- Closes the rear of a gripper's air cylinder and stops the piston on its way back.
- Seat: anodised bore, 42.00 mm finished. Measured from the body's rear face, a shoulder stands at 8.5 mm and the inner face of a DIN 472 circlip at 3.75 mm. The cap goes in from the rear, past the circlip's groove.
- Pressure: 7 bar from inside, 970 N in all, carried by the circlip.
- Piston: pushes with 800 N on a flat ring, 10 to 18 mm across, in the middle. No air acts on the cap at that moment.
- Sealed by an O-ring 39 × 1.5.
- Fitted by hand at the bench, 2,000 times a year. Clean, dry air, -10 to 60 °C.

A disc with one groove is quick work on a lathe, so the cap is turned from 6061-T6 bar, parted off, faced and hard anodised. It is the same from both sides and can't be fitted the wrong way round.

It is 4.5 mm thick, which leaves 0.25 mm of float between shoulder and circlip. At 7 bar the middle sees about 1.24 × 0.7 × (21/4.5)² = 19 MPa. The piston's push is the harder case: it bends the middle with about 112 N mm per mm of width, so 6 × 112 / 4.5² = 33 MPa, still far below the alloy's yield.

The O-ring groove is 2 mm wide with its floor at 39.6 mm, which squeezes the cord by a fifth. That leaves a land of 1.25 mm on each side. The outer land bears on the circlip, so the groove's roots are rounded to 0.5 mm. The rim is 41.92 mm before coating, loose enough to push in by hand.

The part in build123d (millimetres):

```python
"""Rear cap. The same from both sides, so that it can't go in the wrong way round.

z = 0 is the face on the circlip, 3.75 mm in from the body's rear face; z runs on into the cylinder.
"""

from build123d import *

SMALL_EDGE = 0.15
ROOT_R = 0.5                                # inside corners of the groove
COAT = 0.03                                 # the rim's diameter is cut this much under size; anodising takes it up
SEAT_D = 42
CAP_T = 4.5
CAP_PLAY = 0.05
CAP_R = (SEAT_D - CAP_PLAY - COAT) / 2
CAP_GROOVE_D, CAP_GROOVE_W = 39.6, 2
UP = (Align.CENTER, Align.CENTER, Align.MIN)
FROM_X = (Align.MIN, Align.CENTER)

with BuildPart() as cap:
    Cylinder(CAP_R, CAP_T, align=UP)
    chamfer(cap.edges().filter_by(GeomType.CIRCLE), SMALL_EDGE)
    with BuildSketch(Plane.XZ):
        with Locations((CAP_GROOVE_D / 2, CAP_T / 2)):
            RectangleRounded(SEAT_D, CAP_GROOVE_W, ROOT_R, align=FROM_X)
    revolve(axis=Axis.Z, mode=Mode.SUBTRACT)

result = cap.part
```
